This part closes the base of a wheeled indoor robot all round, between the floor and the body shell. Coordinates are from the floor under the robot's middle, x ahead.

It sits on a steel chassis whose top is at z 92.8. M4 screws come up through it at (141, ±20), (0, ±163) and (-150, ±20). Tyres of 125 × 30 mm turn at x 72, y ±99, and stand higher than the chassis. Two posts at (-42, ±70) and a 151 × 98 mm battery between them rise through the middle; the part is lowered over the posts. The body's lower edge is at z 108 at the sides, 148 in front and 164 behind.

It carries four range sensors, at (139, ±50, 136) and (-140, ±62, 151), each with two 2.2 mm screws 22 mm apart. Over each front corner, 45° off ahead, a sensor looks out 30° downward at z 76, its middle 18 mm outboard of that 45° line, through two 5 mm lenses 14 mm apart. Below it a trim cap has two 3 mm pegs, 70 mm apart at z 42. Door sills are 10 mm high. 1,000 a year.

One closed ring has no joints to catch dirt or feet, so I mould it whole in ABS with 3 mm walls, pulled upward. It starts 18 mm above the floor, which leaves 8 mm over a sill. At the top it turns inward under the body's edge as a narrow deck. The middle stays open for posts and battery, and the deck is cut back over the tyres.

Six bosses reach down from the deck to the chassis and hold M4 heat-set inserts, since the screws come from below and may be undone often. Smaller bosses, 5 mm across, bring the range sensors to their heights.

The front corners swell to make room for the wheels, and a border raised by 0.8 mm frames each trim cap. The lens and peg holes point sideways, across the mould's pull. Slides for eight small holes would cost more than a drilling jig, so they are drilled, and the part is painted afterwards.

CAD program (build123d, mm):

```python
"""Skirt."""

import math
from functools import cache
from build123d import *

TORSO_ROWS = [
    (95, 148, 150, 173, 2.15, 0, 0, 0),
    (125, 158, 158, 182, 2.15, 0, 0, 0),
    (175, 170, 164, 185, 2.1, 0, 0, 0),
    (240, 172, 159, 179, 2.1, 0, 0, 0),
    (305, 165, 148, 167, 2.1, 0, 0, 0),
    (365, 156, 136, 155, 2.1, -4, -4, 0),
    (415, 149, 126, 143, 2.1, -12, -12, 0),
    (450, 144, 120, 134, 2.15, -19, -19, 0),
    (473, 140, 116, 127, 2.2, -23, -23, 0),
    (487, 137, 113, 122, 2.25, -24, -24, 0),
    (496, 130, 108, 114, 2.3, -24, -24, 0),
    (499, 119, 98, 101, 2.4, -22, -22, 0),
    (501, 100, 82, 84, 2.4, -16, -16, 0),
    (503, 75, 62, 62, 2.2, -8, -8, 0),
    (505, 40, 35, 35, 2, 0, 0, 0),
]
SKIRT_ROWS = [
    (12, 159, 170, 187, 2.2, 0, 0, 12),
    (32, 158, 169, 186, 2.2, 0, 4, 13),
    (50, 157, 168, 185, 2.2, 2, 12, 13),
    (65, 157, 167, 184, 2.2, 7, 22, 12),
    (78, 156, 166, 183, 2.2, 15, 33, 6),
    (89, 155, 165, 182, 2.15, 25, 44, 0),
    (98, 155, 163, 180, 2.15, 33, 52, 0),
    (104, 151, 159, 176, 2.15, 34, 53, 0),
    (105, 143, 151, 168, 2.15, 31, 48, 0),
    (108, 131, 139, 156, 2.15, 28, 43, 0),
    (114, 112, 118, 136, 2.15, 23, 38, 0),
    (132, 80, 85, 95, 2.1, 12, 22, 0),
    (156, 40, 40, 45, 2, 0, 0, 0),
]
COLLAR_ROWS = [
    (458, 123, 101, 104, 2.35, 0, 0, 0),
    (481, 122, 100, 102, 2.35, -12, -12, 0),
    (496, 121, 99, 101, 2.35, -20, -20, 0),
    (502, 117, 95, 97, 2.35, -20, -20, 0),
    (502, 107, 87, 89, 2.3, -17, -17, 0),
    (499, 93, 79, 79, 2.2, -12, -12, 0),
    (495, 78, 70, 70, 2.1, -6, -6, 0),
    (492, 66, 62, 62, 2, -2, -2, 0),
    (491, 55, 53, 53, 2, 0, 0, 0),
    (492, 40, 40, 40, 2, 0, 0, 0),
    (494, 22, 22, 22, 2, 0, 0, 0),
]
HEAD_ROWS = [
    (517, 20, 20, 20, 2, 0, 0, 0),
    (518, 52, 49, 48, 2, 0, 0, 0),
    (524, 84, 79, 79, 2.05, 0, 0, 0),
    (540, 112, 105, 105, 2.1, 0, 0, 0),
    (567, 131, 121, 120, 2.1, 0, 0, 0),
    (600, 137, 126, 124, 2.1, 0, 0, 0),
    (633, 133, 122, 120, 2.1, 0, 0, 0),
    (664, 119, 110, 108, 2.1, 0, 0, 0),
    (691, 96, 89, 88, 2.05, 0, 0, 0),
    (711, 68, 64, 63, 2, 0, 0, 0),
    (724, 38, 36, 36, 2, 0, 0, 0),
    (727, 8, 8, 8, 2, 0, 0, 0),
]
WALL = 3  # the skirt's thickness
DRAFT = math.tan(math.radians(1))
HEM_Z = 108
TOE_ANGLE, TOE_SPREAD = 45, 44  # middle and half width of a toe's swell, in degrees from straight ahead
HEEL_SHARE = 0.6  # the heels swell less than the toes


def level(rows, at):
    """The row at a place between 0 and len(rows) - 1, faired by a cubic B-spline."""
    beyond = lambda a, b: [2 * p - q for p, q in zip(a, b)]
    padded = [beyond(rows[0], rows[1]), *rows, beyond(rows[-1], rows[-2])]
    k = min(max(math.floor(at), 0), len(rows) - 2)
    t = at - k
    weights = ((1 - t) ** 3, 3 * t**3 - 6 * t * t + 4, -3 * t**3 + 3 * t * t + 3 * t + 1, t**3)
    return [sum(w * v for w, v in zip(weights, column)) / 6 for column in zip(*padded[k:k + 4])]


def spot(row, angle):
    """The point of a row at an angle from straight ahead."""
    z, front, back, side, n, rise_front, rise_back, toe = row
    c, s = math.cos(math.radians(angle)), math.sin(math.radians(angle))
    reach, rise = (front, rise_front) if c > 0 else (back, rise_back)
    r = (abs(c / reach) ** n + abs(s / side) ** n) ** (-1 / n)
    off_toe = (math.degrees(math.atan2(abs(s), abs(c))) - TOE_ANGLE) / TOE_SPREAD
    swell = toe * (1 if c > 0 else HEEL_SHARE) * max(0, 1 - off_toe**2) ** 2
    return Vector((r + swell) * c, (r + swell) * s, z + rise * (r * c / reach) ** 2)


def under(rows, at, angle, depth):
    """The point that lies a depth under the skin, square to it."""
    around = spot(level(rows, at), angle + 0.1) - spot(level(rows, at), angle - 0.1)
    upward = spot(level(rows, at + 0.01), angle) - spot(level(rows, at - 0.01), angle)
    return spot(level(rows, at), angle) - around.cross(upward).normalized() * depth


SKINS = {  # rows, points round a section, and the angle at which a section starts
    "torso front": (TORSO_ROWS, 24, 180), "torso rear": (TORSO_ROWS, 24, 0), "head front": (HEAD_ROWS, 16, 180),
    "head rear": (HEAD_ROWS, 16, 0), "skirt": (SKIRT_ROWS, 40, 180), "collar": (COLLAR_ROWS, 24, 180),
}


@cache
def skin(name, depth=0.0):
    """The solid inside a skin, or inside a face that lies a depth under it."""
    rows, count, start = SKINS[name]
    steps, sections = 3 * (len(rows) - 1), []
    for i in range(steps + 1):
        points = [under(rows, i / 3, start + 360 * k / count, depth) for k in range(count)]
        if i in (0, steps):
            z = sum(p.Z for p in points) / count
            points = [Vector(p.X, p.Y, z) for p in points]
        sections.append(Wire([Edge.make_spline(points, periodic=True, parameters=list(range(count + 1)))]))
    return Solid.make_loft(sections)


def peg(at, way, d, length, slope=DRAFT / 1.6):
    """A round boss or cored hole: d across where it starts, and opening by its draft along the way."""
    plane = Plane(origin=at, z_dir=way)
    return Solid.make_cone(d / 2, d / 2 + slope * length, length, plane) if slope else Solid.make_cylinder(d / 2, length, plane)


def plan(row, inset, z):
    """The outline of a row seen from above, drawn in by inset, at a height."""
    flat = (z, row[1] - inset, row[2] - inset, row[3] - inset, row[4], 0, 0, row[7])
    return Wire([Edge.make_spline([spot(flat, 175 + 10 * k) for k in range(36)], periodic=True, parameters=list(range(37)))])


def both(*points):
    """Points (x, y) and their twins on the other side of the robot."""
    return [(x, side * y) for x, y in points for side in (1, -1)]


AHEAD = (1, 0, 0)
BEHIND = (-1, 0, 0)
UP = (0, 0, 1)
DOWN = (0, 0, -1)
PLATE_T = 4.76
INSERT_D, INSERT_L, INSERT_BOSS = 5, 8, 9.6  # M4 heat-set inserts
SMALL_PILOT, SMALL_BOSS = 1.7, 5  # for 2.2 tapping screws
WHEEL_X = 72
TRACK = 198
CHASSIS_Z = 88
CHASSIS_TOP = CHASSIS_Z + PLATE_T
WHEEL_ARCH = (76, TRACK + 42, 12)  # the skirt's deck is cut back over the tyres, under the torso
SKIRT_Z = 18
SKIRT_BOSSES = both((141, 20), (0, 163), (-150, 20))
STEP_LENS_D = 5
STEP_LENSES = both((0, 7))
RANGE_SEATS = [(139, 50, 136), (139, -50, 136), (-140, 62, 151), (-140, -62, 151)]
SENSOR_EARS = 22
TOE_PEGS = [(35, 42), (-35, 42)]
TOE_PEG_D = 3
BROW_OUTLINE, BROW_T = [(116, 14), (105, 42), (70, 68), (20, 83), (-26, 84), (-63, 74), (-85, 50), (-92, 14)], 0.8  # the skirt is raised round each toe
BROW_EYES = (18, 76.5)
BROW_DIP = 30


def spun(*points):
    """A solid of revolution about z through corners (r, z); a corner (r, z, radius) is rounded."""
    face = Face(Wire.make_polygon([(p[0], 0, p[1]) for p in points]))
    for r, z, radius in (p for p in points if len(p) == 3):
        face = face.fillet_2d(radius, [face.vertices().sort_by_distance((r, 0, z))[0]])
    return Solid.revolve(face, 360, Axis.Z)


def reach(shape, at, way):
    """How far it is from a point to a shape's face along a way."""
    runs = [(point - Vector(at)).dot(Vector(way)) for point, _ in shape.find_intersection_points(Axis(at, way))]
    return min(run for run in runs if run > 0)


def insert_hole(at, way, depth):
    """The seat of a heat-set insert, cored on toward the wall."""
    r, seat = INSERT_D / 2, INSERT_L + 0.5
    depth = max(depth, seat + 1)
    return Plane(origin=at, z_dir=way) * spun((0, -1), (r, -1), (r, seat), (r - (depth - seat) * DRAFT / 1.6, depth), (0, depth))


RANGE_PLACES = [Pos(x, y, z) * Rot(0, 0, 180 * (x < 0)) for x, y, z in RANGE_SEATS]


def sensor_ears(places):
    """Where the ears of sensors lie on their bosses."""
    return [(place * Pos(x, y)).position for place in places for x, y in both((0, SENSOR_EARS / 2))]


def step_lenses(places):
    """Where the lenses of step sensors stand."""
    return [(place * Pos(x, y)).position for place in places for x, y in STEP_LENSES]


@cache
def brow_eyes(side):
    """The frame of the pair of holes over a toe, on the skin: their sensor looks along -z."""
    s, z = BROW_EYES
    start, outward = (Vector(v).rotate(Axis.Z, side * TOE_ANGLE) for v in ((0, side * s, z), AHEAD))
    return Pos(start + outward * reach(skin("skirt", -BROW_T), start, outward)) * Rot(0, 0, side * TOE_ANGLE) * Rot(0, BROW_DIP - 90, 0)


def skirt_holes():
    """Holes drilled in the skirt for the toes' pegs and the step sensors' lenses: start, way, diameter, depth."""
    starts = [(Vector(210, s, z).rotate(Axis.Z, angle), Vector(BEHIND).rotate(Axis.Z, angle)) for angle in (TOE_ANGLE, -TOE_ANGLE) for s, z in TOE_PEGS]
    pegs = [(at + way * (reach(skin("skirt", -BROW_T), at, way) - 1), way, TOE_PEG_D + 0.5, 3 * WALL) for at, way in starts]
    return pegs + [(at, Plane(brow_eyes(side)).z_dir, STEP_LENS_D + 0.1, 5 * WALL) for side in (1, -1) for at in step_lenses([brow_eyes(side) * Pos(0, 0, -WALL)])]


def brow(side):
    """The raised arch round a toe."""
    arch = Edge.make_spline([Vector(100, side * s, z) for s, z in BROW_OUTLINE])
    prism = Solid.extrude(Face(Wire([arch, Edge.make_line(arch @ 1, arch @ 0)])), (120, 0, 0))
    return prism.rotate(Axis.Z, side * TOE_ANGLE) & skin("skirt", -BROW_T)


drilled = True

room = skin("skirt", WALL)
bosses = [(x, y, CHASSIS_TOP) for x, y in SKIRT_BOSSES]
with BuildPart() as inside:
    add([peg(at, UP, INSERT_BOSS, 70) for at in bosses])
    add(skin("skirt", WALL / 2), mode=Mode.INTERSECT)
with BuildPart() as skirt:
    add(skin("skirt"))
    add([brow(1), brow(-1)])
    split(bisect_by=Plane.XY.offset(SKIRT_Z))
    add(room, mode=Mode.SUBTRACT)
    add(Solid.extrude(Face(plan(SKIRT_ROWS[9], 0, CHASSIS_Z)), (0, 0, 100)), mode=Mode.SUBTRACT)
    with BuildSketch(Plane.XY.offset(HEM_Z)):
        with Locations((WHEEL_X, 0)):
            RectangleRounded(*WHEEL_ARCH)
    extrude(amount=40, mode=Mode.SUBTRACT)
    add(inside.part)
    add([insert_hole(at, UP, reach(room, at, UP) - 1) for at in bosses], mode=Mode.SUBTRACT)
    for at in sensor_ears(RANGE_PLACES):  # bosses on the deck
        add(peg(at, DOWN, SMALL_BOSS, reach(skin("skirt", WALL / 2), at, DOWN), DRAFT))
        add(peg(at, DOWN, SMALL_PILOT, reach(room, at, DOWN) + 1, 0), mode=Mode.SUBTRACT)
    if drilled:
        add([peg(*hole, 0) for hole in skirt_holes()], mode=Mode.SUBTRACT)

result = skirt.part
```
